A cleaning robot needs a cover over its left drive wheel that also holds down the wheel's swinging arm. From the floor under the robot's centre (x left, y back, z up, mm), it stands on the chassis at z 34, with screw bosses at (116, −81), (128, 32.5) and (143, 8), under a deck at z 72.6; the tyre, 68 across, fills x 101.5 to 117.5 about y 0, z 34, and the arm's case, radius 23.2 there, x 119 to 133. The arm turns at y −59.6, z 34 on journals 27.8 across (x 112 to 119) and 8.1 (x 135.3 to 138.6), needs stops with the wheel up and 28° down, has a 6 mm thick lug (x 122.5 to 131.2) that stands upright over the pivot when down, and is pulled back by a 74 mm spring starting at (130, −70, 64.5) with 13 N; the lug must also press a switch (two 2 mm holes 6.5 apart, tripping 7.8 from their line, bottoming at 4.5). 50,000 a year.

The piece has to be fender, bearing cap, spring anchor and switch seat at once, which suits one ABS moulding. I part it at z 34, through the arm's axis, so it forms the upper half of both bearings and lifts straight off its core.

The arch has a radius of 38 and a 2 mm wall, leaving 2 mm over the tyre and 0.6 under the deck. A lower hood with its roof at z 58 to 60 covers the gear case. A pad under that roof reaches down to z 57.2 and stops the arm with the wheel up. The lug passes through a slot whose end, at y −56.6, stops it 28° down.

The spring hooks on a post 3.2 × 3.65. It pulls 4.5 above the roof: 13 × 4.5 = 58 N mm, or 8 MPa. Ribs behind and beside the post stiffen the roof. The switch's pins stand 6.1 behind the slot's end, so the lug presses it 1.7 past its trip point and 1.6 short of bottoming.

The model, in build123d:

```python
"""Left housing."""

import math
from build123d import *

WALL, DRAFT, CASE_DRAFT, PLAY = 2, 0.5, 1, 0.3
SHUT_DRAFT = 3  # on hidden edges where the mould's halves shut on each other
LARGE, SMALL = 2.9, 2.2  # thread-forming screws
CLEARANCE = {LARGE: 3.2, SMALL: 2.5}
CORNER_R, ROOT_R = WALL / 2, 0.6  # inside radii where walls meet, and at the roots of ribs
SIDES = (1, -1)
CEILING_Z = 72.6
SWITCH_PITCH = 6.5
LEVER_PRESSED = 6.1  # the tip over the holes: it stands free at 8.6, switches at 7.8 within 0.3, and goes on to 4.5
PINION, CLUSTER_WHEEL = (0.5, 12, 0.3), (0.5, 46, -0.3)
SECOND_WHEEL, SECOND_PINION, AXLE_WHEEL = (0.5, 66, -0.3), (0.8, 16, 0.15), (0.8, 48, -0.15)


def centres(pinion, wheel):
    return pinion[0] * (pinion[1] + wheel[1]) / 2


CLUSTER_U = centres(PINION, CLUSTER_WHEEL)
SECOND_U = CLUSTER_U + centres(PINION, SECOND_WHEEL)
ARM_L = SECOND_U + centres(SECOND_PINION, AXLE_WHEEL)
ARM_X, PIVOT_Y, ARM_DROP = 119, -ARM_L, 28
ARM_R = (14.2, 23.2)
ARM_DEPTH = 12.2
TYRE_R = 34
TRUNNION_R = 4
LUG_W = 6
LUG_T = 2.4
LUG_WEB = 8.7
SPRING_ARM = 34.5
SPRING_L = 74
SPRING_X = ARM_X + ARM_DEPTH - LUG_T / 2
WELL_X, WELL_FRONT, FENDER_R, HOOD_Y, HOOD_Z = (97.4, 120.6, 138.6), -42, 38, (-68, 28), 60
HOUSING_SCREWS = [(116, -81), (128, 32.5), (143, 8)]
LIFT_SWITCH_AT = (119.6, PIVOT_Y + LUG_W / 2 + LEVER_PRESSED)  # the lug stands upright and presses it when the wheel hangs
CUT = Mode.SUBTRACT
KEEP = Mode.INTERSECT


def polar(radius, angle, about=(0, 0)):
    return about[0] + radius * math.cos(math.radians(angle)), about[1] + radius * math.sin(math.radians(angle))


def both(*points):
    """The points and their mirror images, left ones first."""
    return [(side * x, y) for side in SIDES for x, y in points]


def rect(x0, x1, y0, y1, radius=0):
    with BuildSketch() as sketch:
        with Locations(((x0 + x1) / 2, (y0 + y1) / 2)):
            RectangleRounded(x1 - x0, y1 - y0, radius) if radius else Rectangle(x1 - x0, y1 - y0)
    return sketch.sketch


def pad(width, height, at=(0, 0), radius=0):
    return rect(at[0] - width / 2, at[0] + width / 2, at[1] - height / 2, at[1] + height / 2, radius)


def discs(radius, *points):
    with BuildSketch() as sketch:
        with Locations(*points or [(0, 0)]):
            Circle(radius)
    return sketch.sketch


def belt(*circles):
    """The outline that a band takes round circles (x, y, radius), listed anticlockwise."""
    ways = [math.degrees(math.atan2(b[1] - a[1], b[0] - a[0]) - math.acos((a[2] - b[2]) / math.dist(a[:2], b[:2])))
            for a, b in zip(circles, circles[1:] + circles[:1])]
    with BuildSketch() as sketch:
        with BuildLine():
            for k, (x, y, radius) in enumerate(circles):
                following, sweep = circles[(k + 1) % len(circles)], (ways[k] - ways[k - 1]) % 360
                ThreePointArc(*[polar(radius, ways[k - 1] + sweep * part, (x, y)) for part in (0, 0.5, 1)])
                Line(polar(radius, ways[k], (x, y)), polar(following[2], ways[k], following))
        make_face()
    return sketch.sketch


def merged(*sketches, less=(), within=None):
    with BuildSketch() as sketch:
        for one in sketches:
            add(one)
        for one in less:
            add(one, mode=CUT)
        if within:
            add(within, mode=KEEP)
    return sketch.sketch


def prism(sketch, start, end, draft=DRAFT, along="z"):
    """The sketch at start, extruded to end and narrowing by the draft. Along x the sketch is (y, z), along y it is (x, z)."""
    plane, sign = {"z": (Plane.XY, 1), "x": (Plane.YZ, 1), "y": (Plane.XZ, -1)}[along]
    with BuildPart() as part:
        extrude(sketch, abs(end - start), dir=(0, 0, 1), taper=draft)
    return plane.offset(sign * start).location * (part.part if sign * end > sign * start else part.part.mirror(Plane.XY))


def grow(sketch, start, end, draft=DRAFT, along="z"):
    add(prism(sketch, start, end, draft, along))


def cut(sketch, start, end, draft=DRAFT, along="z"):
    add(prism(sketch, start, end, draft, along), mode=CUT)


def common(*solids):
    with BuildPart() as part:
        add(solids[0])
        for solid in solids[1:]:
            add(solid, mode=KEEP)
    return part.part


def inside_corners(part, z=None):
    """The edges where two faces of a part meet in a sharp inside corner; with z, those at that height."""
    faces = {}
    for face in part.faces():
        for edge in face.edges():
            faces.setdefault(edge, []).append(face)
    found = []
    for edge, pair in faces.items():
        if len(pair) == 2 and (z is None or all(abs((edge @ k).Z - z) < 0.01 for k in (0, 0.5, 1))):
            a, b = [face.normal_at(edge @ 0.5) for face in pair]
            if a.get_angle(b) > 45 and part.solid().is_inside(edge @ 0.5 + (a - b) * 0.05):
                found.append(edge)
    return found


def screw_holes(points, start, end, screw=LARGE, along="z"):
    cut(discs(CLEARANCE[screw] / 2, *points), start, end, 0, along)


SWITCH_PINS = both((SWITCH_PITCH / 2, 0))


def arm_seats():
    at = (PIVOT_Y, TYRE_R)
    return [prism(discs(ARM_R[0] - 0.05, at), ARM_X + 1, ARM_X - 10, CASE_DRAFT, "x"), prism(discs(TRUNNION_R + 0.15, at), WELL_X[2] - 4, WELL_X[2] + 0.5, 0,
                                                                                             "x")]


SPRING_EYE = polar(SPRING_ARM, 90 + ARM_DROP)
SPRING_START, SPRING_Z = PIVOT_Y + SPRING_EYE[0] + 5.6, TYRE_R + SPRING_EYE[1]


def housing_room():
    arch = prism(discs(FENDER_R - WALL, (0, TYRE_R)), WELL_X[0], WELL_X[1], 0, "x")
    return [common(arch, prism(rect(WELL_X[0] + WALL, ARM_X - 0.4, -50, 50), TYRE_R, CEILING_Z)),
            prism(rect(ARM_X - 1.2, WELL_X[2] - 3, -FENDER_R + 1, HOOD_Y[1] - WALL), TYRE_R, HOOD_Z - WALL),
            prism(rect(ARM_X - PLAY - 0.2, WELL_X[2] - 3, -90, -FENDER_R + 8), TYRE_R, HOOD_Z - WALL)]


def hood_front():
    """Leans the hood's open end."""
    return prism(rect(0, 200, HOOD_Y[0] - 3, 100), TYRE_R, CEILING_Z, SHUT_DRAFT)


roof, hook = HOOD_Z - WALL, SPRING_START + SPRING_L
with BuildPart() as housing:
    add(common(prism(discs(FENDER_R, (0, TYRE_R)), WELL_X[0] - 1, WELL_X[1] + 1, 0, "x"), prism(rect(*WELL_X[:2], -50, 50), TYRE_R, CEILING_Z)))
    add(common(prism(rect(ARM_X - 2.4, WELL_X[2], HOOD_Y[0] - 6, HOOD_Y[1], 1.5), TYRE_R, HOOD_Z), hood_front()))
    grow(rect(ARM_X - 4.3, ARM_X - 0.6, PIVOT_Y - ARM_R[0] - 3, -FENDER_R + 4), TYRE_R, TYRE_R + ARM_R[0] + 3)
    for (x, y), root in zip(HOUSING_SCREWS, ((0, 5), (0, -5.5), (-5.5, 0))):
        grow(merged(belt((x, y, 3.6), (x + root[0], y + root[1], 3.6)), less=[rect(ARM_X - 0.6, 130, PIVOT_Y - 17, -50)]), TYRE_R, TYRE_R + WALL, 0)
    grow(rect(WELL_X[0] + 0.3, ARM_X - 2, WELL_FRONT - WALL, 1 - FENDER_R), TYRE_R, TYRE_R + WALL, 0)
    screw_holes(HOUSING_SCREWS, TYRE_R, TYRE_R + WALL)
    add(housing_room(), mode=CUT)
    high = lambda: [edge for edge in inside_corners(housing.part) if edge.center().Z > TYRE_R + 5]
    fillet([edge for edge in high() if abs(edge.center().X - ARM_X) > 5], CORNER_R)
    fillet([edge for edge in high() if edge.length > 30 and edge.geom_type == GeomType.LINE], ROOT_R)  # along the hood's inner side
    add(arm_seats(), mode=CUT)
    grow(pad(8, 4, (ARM_X + 7, 0)), roof, TYRE_R + ARM_R[1], 0)  # the arm stands against it
    cut(rect(ARM_X + ARM_DEPTH - LUG_WEB - 0.8, ARM_X + ARM_DEPTH + 0.8, -90, PIVOT_Y + LUG_W / 2), roof, HOOD_Z, 0)  # the lug meets its end when the wheel hangs
    grow(rect(SPRING_X - 1.6, SPRING_X + 1.6, hook - 0.05, hook + 3.6), HOOD_Z, CEILING_Z - 0.5)  # the deck keeps the spring's hook on it
    grow(merged(pad(12, 1.6, (SPRING_X, hook + 1.9)), rect(SPRING_X - 0.8, SPRING_X + 0.8, hook + 1, hook + 8)), HOOD_Z, SPRING_Z - 0.6)
    ribs = rect(SPRING_X - 6.3, SPRING_X + 6.3, -40, hook + 9)  # stiffen the roof under the hook
    grow(merged(ribs, less=[rect(SPRING_X - 4.7, SPRING_X + 4.7, -50, hook + 7.4)]), HOOD_Z, SPRING_Z + 1)
    grow(rect(ARM_X - 4.1, ARM_X - 1, LIFT_SWITCH_AT[1] - 1.4, LIFT_SWITCH_AT[1] + 1.4), TYRE_R + ARM_R[0] + 3, HOOD_Z)
    grow(discs(0.97, *[(LIFT_SWITCH_AT[0] + x, LIFT_SWITCH_AT[1]) for x, _ in SWITCH_PINS]), HOOD_Z, HOOD_Z + 3, 0)

result = housing.part
```
